Three seams in the shoulder of a collaborative robot arm, two of them turning at up to 200 degrees a second, need a closure against dust and splashes (IP54) that a fitter can pull aside and replace by hand. One link ends in a seat 86 mm across and 5.5 mm long, with a shoulder 90 mm across behind it; the flat end face of the other link, also 90 mm across (89 mm at the seam that stands still), lies 0.5 mm beyond the end of the seat. The closure may stand up to 1.5 mm above the links, and 1,800 are needed a year.

A stretched rubber ring needs no screws or glue and comes off by hand. I mould it in NBR by compression, with a plain section that leaves the mould easily.

Its free bore is 84.2 mm, so it goes on the 86 mm seat with about 2 percent of stretch and grips there while the other link turns. The body is 5.5 mm long, as the seat is, and 90 mm across before stretching, with its outer edges rounded by 0.5 mm.

The body alone would leave the 0.5 mm gap open. A thin lip, 0.8 mm thick, therefore leans outward from its end and reaches 0.4 mm past the opposite face. It bends back and presses lightly on that face. At 200 degrees a second it rubs at only about 0.15 m/s, so a light lip can run dry. Wear is to be tested.

The model, in CadQuery:

```python
"""Large band. Drawn as moulded, before it is stretched on and its lip is bent back.
The opposite end face lies at z = -61, the end of the seat at -61.5 and the shoulder behind it at -67."""

import cadquery as cq

GAP, BAND_T, BAND_EDGE, BAND_STRETCH = 0.5, 2, 0.5, 0.021
LIP_H, LIP_PRESS, LIP_W, LIP_LEAN = 1.6, 0.4, 0.9, 0.8  # a band's lip seals on the face across the seam

# the links' radius, distance from the origin to the opposite end face, the seat's length with the gap
r, front, band = 45, 61, 6
end = -front - GAP  # where the next link begins

inner, low, tip = (r - BAND_T) * (1 - BAND_STRETCH), -front - band, -front + LIP_PRESS
lip = [(inner + LIP_W, tip - LIP_H), (inner + LIP_LEAN + LIP_W, tip), (inner + LIP_LEAN, tip), (inner, tip - LIP_H)]

section = (
    cq.Sketch()
    .polygon([(inner, low), (r, low), (r, end), *lip, (inner, low)])
    .vertices(">X")
    .fillet(BAND_EDGE)
)

result = cq.Workplane("XZ").placeSketch(section).revolve(360, (0, 0, 0), (0, 1, 0))
```
